This left half of a gear case is also the frame of a small classroom walking toy, 200,000 a year. Measured from the output shaft's axis in the joint between the halves, it houses gears up to 18.8 mm across within 22.5 mm and holds a 5.4 mm shaft, a 20 x 15 mm flat-sided motor whose face is 25.75 mm up, 3 mm bracket holes at ±8.75/20.4, a 1.2 mm strap hooked on at 32, and a 2 mm gear pin at 11.25 that ends 8.4 mm from the joint, with a crown gear whose back, 4.45 mm from the joint, is pushed outward near its upper rim, 8 mm from the pin. The other half brings 1.6 mm pegs, 2.5 mm long, at ±9.1/23.8 and ±8.5/−8.5, and 2 mm tapping screws at ±6.5/23.1; a foot hangs on a 5 x 2.5 mm tab reaching 19.75 mm down, bending it fore and aft with 250 N mm.

The half has to be bearing block, motor bed and leg at once, so it is one ABS moulding, which also takes the tapping screws. Its walls are mostly 1.2 mm, and everything inside draws straight out from the joint.

The whole tab belongs to this half. Split at the joint, it would be two leaves 1.25 mm thick. Whole, it sees 250/10 = 25 MPa. Its root is 9 mm wide and reaches 1.25 mm past the joint.

A boss holds the gear pin over 3.85 mm. From it a 0.8 mm rib runs up behind the crown gear's mesh with a 0.1 mm gap, so the gear can yield only that far before it is backed.

The motor's bed has 0.05 mm of play a side. The peg holes are 0.1 mm over the pegs, and the screw holes are 1.64 mm, so that the threads cut. The strap's hook is moulded through a window in the neck and needs no slide.

CAD program (build123d, mm):

```python
"""Left case, lying with the joint on z = 0, the output shaft's axis on the z axis and the neck along +y.

Names that end in _Z are heights, which run along y here; those in _Y are places across the case, and -_Y is the distance z from the joint.
"""

from functools import cache
from math import radians, tan
from build123d import *

DRAFT = 0.6
LEAD_IN = 0.3
CASE_W, CASE_H, CASE_HALF, CASE_R, CASE_WALL, CASE_EDGE = 22.5, 37, 9.4, 4.5, 1.2, 0.8
CASE_BOTTOM = -CASE_W / 2
CASE_TOP = CASE_BOTTOM + CASE_H
CASE_INSIDE = CASE_HALF - CASE_WALL
MOUNT_D, MOUNT_X, MOUNT_Z = 3, 8.75, 20.4
SCREW_D = 2
SCREW_L = 14
SCREW_X = 6.5
SCREW_Z = 23.1
SCREW_SINK = 2
PEG_D, PEG_L, PEG_PLAY = 1.6, 2.5, 0.1
TOP_PEG, PEG_HOLE = (9.1, 23.8), 2.2
LOW_PEG = (8.5, -8.5)
TOP_BLOCK, BLOCK_R = (4.3, 18), 1.8  # inner corner of the upper bosses
BEARING_D = 7.6
BEARING_H = 0.3
DIMPLE_D, DIMPLE, DIMPLE_Z = 1.4, 0.2, 19
TAB_W, TAB_T, TAB_R, TAB_BLEND = 5, 2.5, 0.5, 0.8
TAB_L, TAB_HOLE, TAB_HOLE_AT, TAB_ROOT_W = 8.5, 2, 3.8, 9  # the tab reaches down through the foot's web, and its root stands in both halves
NECK_R, NECK_FRONT, NECK_HALF, NECK_TOP = 11.6, 11.15, 8.8, 37.3
HOOK_W, HOOK_Z, HOOK_T, HOOK_LIP, HOOK_OUT = 4.4, 32.2, 1.3, 1.1, 2.4
MOTOR_R = 10
MOTOR_HALF = 7.5
MOTOR_L = 25
MOTOR_PLAY = 0.05
NOSE_D = 6
STRAP_T = 1.2
MODULE = 0.5
SMALL_WHEEL, MID_WHEEL = (15, 0.2), (30, -0.2)
PIN_Z = MODULE * (SMALL_WHEEL[0] + MID_WHEEL[0]) / 2
CROWN_D = 16.6
CROWN_PLAY, BACKING_T = 0.1, 0.8  # the crown gear can give way this far, to a rib behind its mesh
CROWN_Y = -4.45
HUB_D = 4.2
GEAR_PIN_Y = -8.4
PIN_SEAT = 2.05
SHAFT_HOLE = 5.6
LOW = (Align.CENTER, Align.CENTER, Align.MIN)
HIGH = (Align.CENTER, Align.CENTER, Align.MAX)


def pair(x, y):
    return [(x, y), (-x, y)]


def level(z):
    return Plane.XY.offset(z)


def bore(d, mouth, depth, draft=0):
    """A hole along z that runs depth from its mouth, with a lead-in; draft narrows it from there."""
    way, end = (1 if depth > 0 else -1), d / 2 - abs(depth) * tan(radians(draft))
    with BuildPart() as p:
        with BuildSketch(Plane.XZ):
            Polygon((0, mouth), (d / 2 + 0.2, mouth), (d / 2, mouth + way * LEAD_IN), (end, mouth + depth), (0, mouth + depth), align=None)
        revolve(axis=Axis.Z)
    return p.part


def flat_sided(r, half):
    with BuildSketch() as s:
        Circle(r)
        Rectangle(2 * r + 2, 2 * half, mode=Mode.INTERSECT)
    return s.sketch


def gear_room():
    """The pocket for the gears, between two screw bosses; its round end leaves a thicker wall beside the tab."""
    with BuildPart() as p:
        with BuildSketch():
            Circle(CASE_W / 2 - CASE_WALL)
            Rectangle(CASE_W - 2 * CASE_WALL, CASE_TOP - CASE_WALL, align=(Align.CENTER, Align.MIN))
            with Locations(*pair(TOP_BLOCK[0] + 6, TOP_BLOCK[1] + 6)):
                RectangleRounded(12, 12, BLOCK_R, mode=Mode.SUBTRACT)
        extrude(amount=CASE_INSIDE, taper=DRAFT)
        fillet(p.edges().filter_by(lambda e: e.center().Z > 1), 0.4)
    return p.part


def motor_room():
    """The motor's bed in the neck, and the seat for its nose."""
    with BuildPart() as p:
        extrude(Plane.XZ.offset(-CASE_TOP + 1) * flat_sided(MOTOR_R + MOTOR_PLAY, MOTOR_HALF + MOTOR_PLAY), amount=-MOTOR_L)
        with BuildSketch():
            with Locations((0, CASE_TOP + MOTOR_L / 2 - 0.08)):
                Rectangle(2 * CASE_W, MOTOR_L)
        extrude(amount=CASE_HALF, taper=DRAFT, mode=Mode.INTERSECT)
        with BuildSketch(Plane.XZ.offset(-CASE_TOP - 1)):
            Circle(NOSE_D / 2 + MOTOR_PLAY)
        extrude(amount=CASE_WALL + 2)
    return p.part


def hook_window():
    """The opening in the neck under the hook's lip."""
    with BuildPart() as p:
        with Locations((0, HOOK_Z - HOOK_LIP / 2 - 0.1, MOTOR_HALF - 1)):
            Box(HOOK_W + 0.4, HOOK_LIP + 0.2, NECK_HALF - MOTOR_HALF + STRAP_T + 1.2, align=LOW)
    return p.part


@cache
def case_shell():
    with BuildPart() as neck:
        with BuildSketch(Plane.XZ.offset(-CASE_TOP + 1)):
            Circle(NECK_R)
            Rectangle(2 * NECK_FRONT, 2 * NECK_HALF, mode=Mode.INTERSECT)
        extrude(amount=-MOTOR_L)
        with BuildSketch():
            Rectangle(2 * CASE_W, 2 * NECK_TOP)
        extrude(amount=CASE_HALF, taper=DRAFT, mode=Mode.INTERSECT)
    with BuildPart() as p:
        with BuildSketch() as plan:
            with Locations((0, CASE_BOTTOM + CASE_H / 2)):
                Rectangle(CASE_W, CASE_H)
            fillet(plan.vertices().group_by(Axis.Y)[0], CASE_R)
        extrude(amount=CASE_HALF, taper=DRAFT)
        fillet(p.faces().sort_by(Axis.Z)[-1].edges(), CASE_EDGE)
        add(neck.part)
        # hook for the strap
        with BuildSketch(Plane.YZ):
            lip = NECK_HALF + STRAP_T + 0.2
            Polygon((HOOK_Z, NECK_HALF - 0.5), (HOOK_Z + HOOK_T, NECK_HALF - 0.5), (HOOK_Z + HOOK_T, lip + 0.2), (HOOK_Z + HOOK_T - 0.8, NECK_HALF + HOOK_OUT),
                    (HOOK_Z - HOOK_LIP, NECK_HALF + HOOK_OUT), (HOOK_Z - HOOK_LIP, lip), (HOOK_Z, lip), align=None)
        extrude(amount=HOOK_W / 2, both=True)
        add([gear_room(), motor_room(), hook_window()], mode=Mode.SUBTRACT)
        with Locations((0, 0, CASE_HALF)):
            Cone(BEARING_D / 2, BEARING_D / 2 - BEARING_H, BEARING_H, align=LOW)
        add(bore(SHAFT_HOLE, CASE_INSIDE, CASE_WALL + BEARING_H), mode=Mode.SUBTRACT)
        for x, z in pair(MOUNT_X, MOUNT_Z):
            with BuildSketch():
                with Locations((x, z)):
                    Circle(MOUNT_D / 2)
            extrude(amount=CASE_HALF, taper=-DRAFT, mode=Mode.SUBTRACT)
    return p.part


def peg_seat():
    return bore(PEG_D + PEG_PLAY, 0, PEG_L + LEAD_IN)


def dimples(*places):
    """Shallow round marks in a face that looks up."""
    with BuildPart() as p:
        with Locations(*places):
            Cone(DIMPLE_D / 2 - DIMPLE, DIMPLE_D / 2, DIMPLE, align=HIGH)
    return p.part


with BuildPart() as tab:
    with BuildSketch(Plane.XZ.offset(-CASE_BOTTOM - CASE_WALL / 2)):
        RectangleRounded(TAB_W, TAB_T, TAB_R)
    extrude(amount=TAB_L + CASE_WALL / 2)
    chamfer(tab.faces().sort_by(Axis.Y)[0].edges(), LEAD_IN)
    with Locations((0, CASE_BOTTOM - TAB_HOLE_AT)):
        Cylinder(TAB_HOLE / 2, TAB_T, mode=Mode.SUBTRACT)
    # the tab's edges blend into the case
    with BuildSketch():
        with Locations((0, CASE_BOTTOM - TAB_BLEND)):
            Rectangle(TAB_W + 2 * TAB_BLEND, TAB_BLEND + CASE_WALL / 2, align=(Align.CENTER, Align.MIN))
        with Locations(*pair(TAB_W / 2 + TAB_BLEND - 0.02, CASE_BOTTOM - TAB_BLEND + 0.05)):
            Circle(TAB_BLEND, mode=Mode.SUBTRACT)
    extrude(amount=TAB_T / 2 - TAB_R, both=True)
    with BuildSketch():
        Rectangle(TAB_ROOT_W, -CASE_BOTTOM, align=(Align.CENTER, Align.MAX))
        Circle(CASE_W / 2 - CASE_WALL, mode=Mode.SUBTRACT)
    extrude(amount=-TAB_T / 2)
with BuildPart() as p:
    add([case_shell(), tab.part])
    # boss that carries the gear pin, and the rib that backs the crown gear where the motor's pinion presses on it
    boss_top = CROWN_PLAY - CROWN_Y
    with BuildSketch(level(boss_top)):
        with Locations((0, PIN_Z)):
            Circle(HUB_D / 2)
            Rectangle(BACKING_T, CROWN_D / 2 + 0.2, align=(Align.CENTER, Align.MIN))
    extrude(amount=CASE_INSIDE - boss_top, taper=-DRAFT)
    with Locations((0, PIN_Z)):
        add(bore(PIN_SEAT, boss_top, -GEAR_PIN_Y - boss_top), mode=Mode.SUBTRACT)
    with Locations(*pair(*TOP_PEG), *pair(*LOW_PEG)):
        add(peg_seat(), mode=Mode.SUBTRACT)
    # the lower peg holes core their bosses out
    with Locations(*[(x, z, PEG_L + LEAD_IN) for x, z in pair(*LOW_PEG)]):
        Cone(PEG_D / 2, PEG_D / 2 - 0.06, CASE_INSIDE - PEG_L - LEAD_IN, align=LOW, mode=Mode.SUBTRACT)
    add(dimples(*[(x, z, CASE_HALF) for x, z in ((0, DIMPLE_Z), *pair(*LOW_PEG))]), mode=Mode.SUBTRACT)
    # the upper peg holes are open to the outside
    with Locations(*[(x, z, PEG_L + LEAD_IN) for x, z in pair(*TOP_PEG)]):
        Cone(PEG_HOLE / 2 - 0.08, PEG_HOLE / 2, CASE_HALF - PEG_L - LEAD_IN, align=LOW, mode=Mode.SUBTRACT)
    with Locations(*pair(SCREW_X, SCREW_Z)):
        add(bore(0.82 * SCREW_D, 0, SCREW_L - CASE_HALF + SCREW_SINK + 1.5, DRAFT), mode=Mode.SUBTRACT)

result = p.part
```
